Needed: 8,000 a year of a link from a drone's motor mount out to the ring that holds its protective ball. Datum: motor axis, and the underside of the metal mount; x points outward; mm.

- Mount: round pad 27 across on an arm 13 wide, 4 thick, with 3.2 holes at y = ±10.
- Motor above the mount: four threads M3, 4 deep, on a 16 circle at 45° to x. M3 x 12 screws come from below and must not pass through the threads. Shaft end 5.4 across.
- Ring: in quarters, two of which butt at the middle screw and are joined by the link; 6 thick, underside 1 above the datum, 12 wide, centred at x = 73.4 on a radius of 179.5. M3 x 14 screws from above at 0 and ±3.6°; between them sockets 8.2 x 3.4, 1.4 deep.
- A lamp carrier hangs at x = 21.9 on a 2.2 thread-forming screw.
- Estimated bending in the outer half: 21 N m sideways (knock), 4 N m vertically (fall).
- Under 20 g.

The shape has a cup, pegs, keys and nut pockets, and in aluminium it would weigh about 24 g, over the limit, so I mould it in 30% glass-filled PA6.

At the motor a cup 1 mm deep takes the pad, and two 3.1 mm pegs hold the piece in line before the screws go in. The floor is 4 mm thick, with a 0.5 mm seat under each screw head. A 12 mm screw therefore enters the motor by 12 - 4 - 4.5 = 3.5 mm, short of the 4 mm limit.

The shank tapers from 20 mm wide at the motor to 12 mm, and is 5 mm thick. There 21 N m sideways gives 21,000/120 = 175 MPa, close to the moist material's bending strength of about 180, so a knock test must settle it. The fall gives 4,000/50 = 80 MPa.

A head 33 mm long lies under the ring, joined by 8 mm fillets. It has two keys on top, three pressed-in locknuts below, and two ribs 2.4 mm deep.

CAD program (build123d, mm):

```python
"""Arm extension. From a motor's pad out to the ring; the origin is under the motor's axis, on the shank's underside, so the mount's underside is at z = 4."""

import math
from build123d import *

DRAFT, LEAD_IN = 1, 0.4
ON_BASE = (Align.CENTER, Align.CENTER, Align.MIN)
X = Vector(1, 0, 0)
Z = Vector(0, 0, 1)


def turned(point, angle):
    return Vector(point).rotate(Axis.Z, angle)


SIDE_DRAFT = 2
RING_R = 185.5
RING_END_WIDTH = 12
RING_END_ANGLE = 12
RIB_WIDTH, RIB_INSET, RIB_TAPER = 2.6, 0.2, 10  # ribs deepen a joint beside its screws
HEAD_RIB = (2.4, 5)
JOINT_SCREW_ANGLE = 3.6
KEY_SIZE = (8, 3.2, 1.2)
KEY_TAPER = 10
RING_END_R = RING_R - RING_END_WIDTH / 2
MOTOR_PITCH = 150
MOTOR_R = MOTOR_PITCH / math.sqrt(2)
ARM_WIDTH = 13
PAD_D = 27
PLATE_FILLET = 3
EXTENSION_THICK, EXTENSION_WIDTH, CUP_D, HEAD_LENGTH = 5, 12, 31.5, 33
EXTENSION_ROOT, EXTENSION_FLARE, HEAD_FILLET = 20, 39, 8  # it widens toward the motor and into its head
CUP_DEPTH, CUP_PLAY = 1, 0.3
SCREW_SEAT_D, SCREW_SEAT_HEIGHT = 7, 0.5  # under each motor screw's head, so that its tip stays inside the motor's base
PEG_D, PEG_HEIGHT, PEG_PITCH = 3.1, 3, 20  # two pegs set an extension in line with its arm
NUT_POCKET = (5.42, 2.6)  # an ISO 10511 M3 nut is pressed in
M3_HOLE = 3.2
SHAFT_HOLE = 7
PILOT_2_2 = 1.8
HOOP_SCREW_R = 128
MOTOR_HOLES = 16


def arc_band(outer, inner, start, end):
    """A part of a ring about the origin, between two angles."""
    with BuildSketch() as band:
        with BuildLine():
            a, b = (CenterArc((0, 0), r, start, end - start) for r in (outer, inner))
            Line(a @ 0, b @ 0)
            Line(a @ 1, b @ 1)
        make_face()
    return band.sketch


def joint_keys(angles, play=0):
    """The keys on an extension's head, or with play their sockets; about the ball's axis, on z = 0."""
    length, width, height = KEY_SIZE
    with BuildPart() as keys:
        with BuildSketch(), Locations(*[Rot(0, 0, angle) * Pos(RING_END_R, 0, 0) for angle in angles]):
            SlotOverall(length + 2 * play, width + 2 * play)
        extrude(amount=height + 2 * play, taper=KEY_TAPER)
    return keys.part


def rib_plan(start, end):
    """Two ribs along the edges of a joint, between two angles about the ball's axis."""
    with BuildSketch() as ribs:
        for outer in (RING_R - RIB_INSET, RING_R - RING_END_WIDTH + RIB_INSET + RIB_WIDTH):
            add(arc_band(outer, outer - RIB_WIDTH, start, end))
    return ribs.sketch


MOTOR_SCREWS = [Pos(turned(X * MOTOR_HOLES / 2, 45 + 90 * k)) for k in range(4)]
JOINT_SCREWS = [Rot(0, 0, k * JOINT_SCREW_ANGLE) * Pos(RING_END_R, 0, 0) for k in (-1, 0, 1)]
PEGS = [Pos(0, y * PEG_PITCH / 2, 0) for y in (-1, 1)]


def extension_cup():
    """The recess that takes the mount's round pad."""
    with BuildPart() as cup:
        with BuildSketch(Plane.XY.offset(EXTENSION_THICK - CUP_DEPTH)) as plan:
            Circle(PAD_D / 2 + CUP_PLAY)
            Rectangle(CUP_D, ARM_WIDTH + 2 * PLATE_FILLET, align=(Align.MAX, Align.CENTER))
        extrude(amount=CUP_DEPTH, taper=-SIDE_DRAFT)
        extrude(Pos(0, 0, CUP_DEPTH - LEAD_IN) * plan.sketch, LEAD_IN, taper=-45)
    return cup.part


shank = [(0, -EXTENSION_ROOT / 2), (EXTENSION_FLARE, -EXTENSION_WIDTH / 2), (RING_END_R - MOTOR_R, -EXTENSION_WIDTH / 2)]
with BuildPart() as extension:
    with BuildSketch(Plane.XY.offset(EXTENSION_THICK - CUP_DEPTH)) as plan:
        Circle(CUP_D / 2)
        Polygon(*shank, *[(x, -y) for x, y in shank[::-1]], align=None)
        with Locations((-MOTOR_R, 0)):
            add(arc_band(RING_R, RING_R - RING_END_WIDTH, -RING_END_ANGLE, RING_END_ANGLE))
        Rectangle(2 * RING_R, HEAD_LENGTH, mode=Mode.INTERSECT)
        fillet([v for v in plan.vertices() if 0 < v.X and abs(v.Y) < EXTENSION_ROOT / 2], HEAD_FILLET)
    extrude(amount=CUP_DEPTH, taper=DRAFT)
    extrude(plan.sketch, EXTENSION_THICK - CUP_DEPTH, dir=-Z, taper=DRAFT)
    add(extension_cup(), mode=Mode.SUBTRACT)
    with Locations((0, 0, EXTENSION_THICK - CUP_DEPTH)), Locations(*PEGS):
        Cylinder(PEG_D / 2, PEG_HEIGHT, align=ON_BASE)
    chamfer(extension.edges().group_by(Axis.Z)[-1], LEAD_IN)
    with Locations((-MOTOR_R, 0, EXTENSION_THICK)):
        add(joint_keys([side * JOINT_SCREW_ANGLE / 2 for side in (1, -1)]))
    for wider, depth, taper in ((0, NUT_POCKET[1], 0), (LEAD_IN, LEAD_IN, 45)):
        with BuildSketch(), Locations((-MOTOR_R, 0)), Locations(*JOINT_SCREWS):
            RegularPolygon(NUT_POCKET[0] / 2 + wider, 6, major_radius=False, rotation=30)
        extrude(amount=depth, taper=taper, mode=Mode.SUBTRACT)
    extrude(Pos(-MOTOR_R, 0, 0) * rib_plan(-HEAD_RIB[1], HEAD_RIB[1]), HEAD_RIB[0], dir=-Z, taper=RIB_TAPER)
    with BuildSketch(), Locations(*MOTOR_SCREWS):
        Circle(SCREW_SEAT_D / 2)
    extrude(amount=SCREW_SEAT_HEIGHT, dir=-Z, taper=RIB_TAPER)
    with Locations(*MOTOR_SCREWS, *[Pos(-MOTOR_R, 0, 0) * place for place in JOINT_SCREWS]):
        Hole(M3_HOLE / 2)
    Hole(SHAFT_HOLE / 2)
    with Locations((HOOP_SCREW_R - MOTOR_R, 0)):
        Hole(PILOT_2_2 / 2)

result = extension.part
```
